Carrying point on the deck edge of a 1.1 m survey boat. People lift the boat with two fingers in each of these, or hook in a 25 mm sling.

- Deck: a flat land, 22 mm wide and 100 mm long.
- Under the deck lie two M5 threads, 64 mm apart along the land. Cap screws with 8.5 mm heads come from above.
- Load: 120 N upward, when two opposite points carry the laden boat.
- Bare wet hands: no sharp edges, and no screw heads under the fingers.
- Sun, salt water, knocks against ramps.
- 480 a year, replaced singly in the depot.

I make it a low bridge, 80 mm long, 33 mm high and 14 mm wide, sintered from PA12. At 480 a year this saves a mould, and nylon takes knocks without splintering.

The opening is 48 mm long and 25 mm high, enough for the sling and for two fingers: a large man's are over 20 mm thick at the middle joint. A handle 24 mm high would leave an opening of only 16 mm, which takes no more than their tips. The bar above the opening is 8 mm thick. Treated as a simply supported beam, it bends with 120 x 48 / 4 = 1,440 N mm, which gives about 10 MPa, low for PA12.

Each leg is 16 mm long and stands round a screw. The heads sit in 9.2 mm counterbores, 19 mm deep, and end 14 mm below the top, out of the fingers' way. That leaves 14 mm of solid leg under each head and 2.4 mm of wall beside it. The top corners have 3 mm radii and the edges of bar and legs 2 mm, where wet hands grip. The rims of the two counterbores lie on top, where a hand can rub on them, so they have a 0.3 mm chamfer. Corners of 7 mm would run into the counterbores and sharpen their outer rims to about 60 degrees; at 3 mm the rims lie wholly on the flat.

The part in FreeCAD (millimetres):

```python
"""Handle."""

import FreeCAD as App
import Part
from FreeCAD import Vector

HANDLE_PITCH, HANDLE_H, HANDLE_W, HANDLE_GRIP, HANDLE_SEAT = 64, 33, 14, 8, 14
CLEARANCE = {3: 3.4, 4: 4.5, 5: 5.5, 6: 6.6, 8: 9}

span = HANDLE_PITCH + HANDLE_W + 2
handle = Part.makeBox(HANDLE_W, span, HANDLE_H, Vector(-HANDLE_W / 2, -span / 2, 0))
corners = [e for e in handle.Edges
           if abs(e.CenterOfMass.x) < 0.01 and e.CenterOfMass.z > HANDLE_H - 0.01]
handle = handle.makeFillet(3, corners)  # clear of the counterbores' rims

opening_w = 2 * HANDLE_PITCH - span
opening_h = 2 * (HANDLE_H - HANDLE_GRIP)
opening = Part.makeBox(HANDLE_W, opening_w, opening_h,
                       Vector(-HANDLE_W / 2, -opening_w / 2, -opening_h / 2))
opening = opening.makeFillet(6, [e for e in opening.Edges if abs(e.CenterOfMass.x) < 0.01])
handle = handle.cut(opening)

outline = [e for e in handle.Edges
           if abs(e.CenterOfMass.x) > HANDLE_W / 2 - 0.01 and e.CenterOfMass.z > 1]
handle = handle.makeFillet(2, outline)

for y in (-HANDLE_PITCH / 2, HANDLE_PITCH / 2):
    hole = Part.makeCylinder(CLEARANCE[5] / 2, HANDLE_H + 2, Vector(0, y, -1))
    counterbore = Part.makeCylinder(4.6, HANDLE_H - HANDLE_SEAT + 1, Vector(0, y, HANDLE_SEAT))
    handle = handle.cut(hole).cut(counterbore)

rims = [e for e in handle.Edges
        if isinstance(e.Curve, Part.Circle) and e.CenterOfMass.z > HANDLE_H - 0.01]
handle = handle.makeChamfer(0.3, rims)  # the counterbores' rims

result = handle
Part.show(result)
```
